Please design the rear housing of a robot joint's drive, which holds motor and shaft seal. Datum: the rear face of the reducer's fixed ring; sizes run to the rear.

- Fixed ring: 71.99 across, 7.5 wide; its front half sits in another housing. Six M3 screws on a 66 circle, the first at 0 degrees, come through it and reach 5.7 past the datum. A 51 mm cup turns inside it, as far as the datum.
- Seal: 24 outside, 2.5 wide, from 0.5 to 3.0.
- Stator: 60 across, 17 long, bonded, from 2.8 to 19.8.
- End plate: 71.96 across, its front face at 20.1. Three M3 screws on a 66 circle at 90, 210 and 330 degrees reach 5 mm past that face and also hold the brake.
- Motor leads: a 3.6 mm sleeve at 120 degrees, passing the end plate at radius 32.5.

The bore round it all is 75.6. The motor gives 2 N m at peak and must shed its heat. Grease must stay on the reducer's side. 200 a year.

Everything here is concentric and the motor's heat has to get out, so I turn the housing from 6061-T6 bar. It is 75 mm across and 25.2 mm long.

At the front a 72.00 mm pilot, 3.6 mm deep, takes its share of the reducer's ring with 0.01 of play. A 2 mm wall closes the reducer off from the motor and holds the seal in a 24 mm bore. Its front is relieved by 0.5 mm, 52.5 across, so that the turning cup touches nothing.

Behind it lies the stator's 60 mm bore, in 7.5 mm of wall. That is enough for the M3 threads on the 66 circle, with 1.5 mm left between thread and bore. The front threads are 6.9 deep and the rear ones 6.5, both blind, so grease can't creep through.

A 1.5 mm deep pilot centres the end plate. At 120 degrees a slot, 4 wide and 5 deep, lets the leads out. The 2 N m are no load for this wall.

The model, in OpenSCAD:

```openscad
// Large motor housing. The brief's datum, the rear face of the reducer's fixed ring, lies at z = -31.5, and the rear looks to -z.

$fn = 192;

eps = 0.2;

pitch = 0.5;  // M3
tap_drill = 2.5;
lead_in = 0.3;

// The joint module's axis is z, the output points to +z, and the seam between the links is z = 0.
d = 76;
screw = 3;  // radial and stack screws
circle_d = 66;  // bolt circle of the stack
stack_screw = 40;  // length
roller_width = 10;  // crossed-roller bearing
spline = [72, 7.5];  // circular spline: outside, width
cup = [51, 21.5];  // flexspline: outside, length
stator = [60, 36, 17];  // outside, bore, length
bearing_bore = 17;

air = 0.5;
winding_gap = 0.3;
seal_wall = 2;
retainer_top = 2.8;
end_pilot = 1.5;
screws_round = 6;
brake_screws = 3;
brake_screws_at = 90;
brake_screw_depth = 6.5;
lead_at = 120;
lead_slot = [4, 5];

gear_end = -roller_width - cup[1];
gear_middle = gear_end + spline[1] / 2;
wall_end = gear_end - air - seal_wall;
plate_front = wall_end - 2 * winding_gap - stator[2];

wave_seat = bearing_bore + 1;  // the motor shaft's diameter under the wave generator and the shaft seal
shaft_seal = wave_seat + 6;  // outside

// A profile whose corners [r, z, size] are chamfered.
function broken(profile) = [
    for (k = [0 : len(profile) - 1])
        let (n = len(profile), p = profile[k], c = [p[0], p[1]])
        each len(p) == 2 ? [c] : [
            for (j = [k + n - 1, k + 1])
                let (q = profile[j % n], side = [q[0], q[1]] - c)
                c + p[2] * side / norm(side)
        ]
];

module round_about(count, start = 0) {
    for (k = [0 : count - 1])
        rotate(start + 360 * k / count)
            translate([circle_d / 2, 0, 0])
                children();
}

// A tapped blind hole from z = 0 up, with its drill's point.
module tapped_bore(depth) {
    r = tap_drill / 2;
    end = depth + 2 * pitch;
    rotate_extrude($fn = 96)
        polygon([
            [0, -eps], [screw / 2, -eps], [screw / 2, depth],
            [r, depth], [r, end], [0, end + r / tan(59)]
        ]);
}

module motor_housing_body() {
    r = d / 2 - 0.5;
    pilot = spline[0] / 2;
    bore = stator[0] / 2;
    seat = shaft_seal / 2;
    front = gear_middle - 0.2;
    back = plate_front - end_pilot;
    wall = gear_end - air;
    rotate_extrude()
        polygon(broken([
            [pilot, front, lead_in],
            [r, front, lead_in],
            [r, back, lead_in],
            [pilot, back, lead_in],
            [pilot, plate_front],
            [bore, plate_front, lead_in],
            [bore, wall_end - winding_gap],
            [bore - 1.5, wall_end - winding_gap],
            [bore - 1.5, wall_end],
            [seat, wall_end],
            [seat, wall, lead_in],
            [cup[0] / 2 + 0.75, wall],
            [cup[0] / 2 + 0.75, gear_end],
            [pilot, gear_end]
        ]));
}

module motor_housing_holes() {
    // stack screws
    translate([0, 0, gear_end])
        round_about(screws_round)
            mirror([0, 0, 1])
                tapped_bore(stack_screw - retainer_top + gear_end + 1.2);
    // brake screws
    translate([0, 0, plate_front])
        round_about(brake_screws, brake_screws_at)
            tapped_bore(brake_screw_depth);
}

// Lets the motor's leads out at the rear.
module lead_cutter() {
    rotate(lead_at)
        translate([stator[0] / 2 - 3, -lead_slot[0] / 2, plate_front - 2])
            cube([d / 2 + 3 - (stator[0] / 2 - 3), lead_slot[0], lead_slot[1] + 2]);
}

difference() {
    motor_housing_body();
    motor_housing_holes();
    lead_cutter();
}
```
